- Purpose: hold a motor's rear bearing in its seat and give the encoder's three pillars a base.
- Datum: rear face of the bearing's outer ring, on the shaft axis; mm.
- Bearing 6202, outside 35; only the outer ring may be touched. A retaining ring turns within radius 11.4.
- The bearing's hub is 48 across, and its face lies 0.2 ahead of the datum. It has M3 threads at radius 21, at 30°, 150° and 270°.
- Hexagonal pillars, 5.5 across flats, screw into those threads with 8 mm studs that pass this part. They are tightened to 0.5 N m and carry a circuit board that must stay square to the axis.
- The bearing pushes back with 238 N.
- Wire splices lie outside radius 28.2.
- Dry, closed space at about 105 °C; 50,000 a year.

The pillars load this part harder than the bearing does. Tightening gives 0.5 / (0.2 × 0.003) = 830 N at each stud, against 238 / 3 = 79 N from the shaft. Because the hub lies 0.2 mm lower than the ring, the plate is pulled down outside its support and bends.

So it is a flat ring of DC01 steel, 3 mm thick. I estimate about 125 MPa in it, still to be tested. The thickness also leaves 8 − 3 − 0.2 = 4.8 mm of stud in the thread.

The 28 mm bore overlaps the bearing by 3.5 mm all round and clears the retaining ring by 2.6. The outside is 52 mm: it leaves 3.3 mm of metal beyond the 3.4 mm holes, supports the whole hexagon, and stays 2.2 mm from the splices.

A two-station die pierces and then blanks it. Tumbling takes off the burrs, which would tilt the pillars, and zinc keeps rust from the encoder.

The part in build123d (millimetres):

```python
"""Bearing plate."""

import math
from build123d import *

M3_CLEAR = 3.4
CLAMP_D, CLAMP_HOLE, CLAMP_T = 52, 28, 3  # bearing plate, on which the encoder's pillars stand
PILLAR_R = 21
PILLAR_ANGLES = (30, 150, 270)


def polar(radius, angle):
    return radius * math.cos(math.radians(angle)), radius * math.sin(math.radians(angle))


PILLAR_POINTS = [polar(PILLAR_R, a) for a in PILLAR_ANGLES]


def ring(outside, inside, thickness):
    with BuildPart() as part:
        with BuildSketch():
            Circle(outside / 2)
            Circle(inside / 2, mode=Mode.SUBTRACT)
        extrude(amount=thickness)
    return part.part


with BuildPart() as plate:
    add(ring(CLAMP_D, CLAMP_HOLE, CLAMP_T))
    with Locations(*PILLAR_POINTS):
        Hole(M3_CLEAR / 2)

result = plate.part
```
